- Keeps the tubes to a spray gun close to the rod that carries it.
- The rod is 16 mm, hard chromed and upright. The part must grip it at any height and come off for cleaning.
- The bundle: two 8 mm tubes, two 6 mm tubes and a 3 mm wire, together within an 18.5 mm circle, running parallel to the rod with its centre 23 mm to one side.
- The tubes slide a little when the gun is tilted, and mustn't chafe.
- Thinners and wet paint.
- Only the tubes' pull loads it, a few newtons.
- 12 a year.

Tubes that slide want a smooth, soft edge, and thinners rule out many plastics. Acetal meets both, and 12 pieces a year are simply milled from plate.

The block is 55 x 28 x 16 mm with well-rounded ends. A reamed 16.03 mm bore fits the rod. Beside it, 23 mm away, a 19 mm eye takes the bundle with 0.5 mm to spare, chamfered at its upper mouth. That leaves 5.5 mm of material between the two bores and 4.5 mm round the eye. The eye's lower mouth is rounded to a 1 mm radius, for it's there that the tubes spread toward the gun and rub when it is tilted, and a sharp edge would chafe them. That still leaves 3.5 mm round the eye at its mouth.

A set screw from the end grips the rod. Threads cut in acetal would wear with each cleaning, so a 6 mm hole takes a brass M5 insert, 8 mm long. The hole runs on into the bore, and a 10 mm screw ends flush with the outside when it touches the rod.

The part in CadQuery (millimetres):

```python
"""Tube guide."""

import cadquery as cq

LEAD_IN = 0.5
ROD_BORE = 16.03
CLIP_H, CLIP_R, CLIP_BACK, CLIP_EYE, CLIP_EYE_D = 16, 14, 18, 23, 19
CLIP_MOUTH_R = 1  # rounds the eye's lower mouth, where the tubes spread toward the gun and slide
INSERT_D = 6


def make_tube_guide():
    """Gathers the four tubes and the earth wire at the rod."""
    insert_hole = (
        cq.Workplane("YZ", origin=(-CLIP_BACK, 0, CLIP_H / 2))
        .circle(INSERT_D / 2)
        .extrude(13)
    )
    return (
        cq.Workplane("XY", origin=(-CLIP_BACK, 0, 0))
        .box(CLIP_BACK + CLIP_EYE + CLIP_R, 2 * CLIP_R, CLIP_H, centered=(False, True, False))
        .edges("|Z and >X").fillet(12)
        .edges("|Z and <X").fillet(10)
        .faces(">Z").workplane(origin=(0, 0, CLIP_H))
        .hole(ROD_BORE)
        .faces(">Z").workplane(origin=(CLIP_EYE, 0, CLIP_H))
        .cskHole(CLIP_EYE_D, CLIP_EYE_D + 2 * LEAD_IN, 90)
        .cut(insert_hole)
        .edges("%CIRCLE").edges(cq.selectors.NearestToPointSelector((CLIP_EYE, 0, 0)))
        .fillet(CLIP_MOUTH_R)
    )


result = make_tube_guide()
```
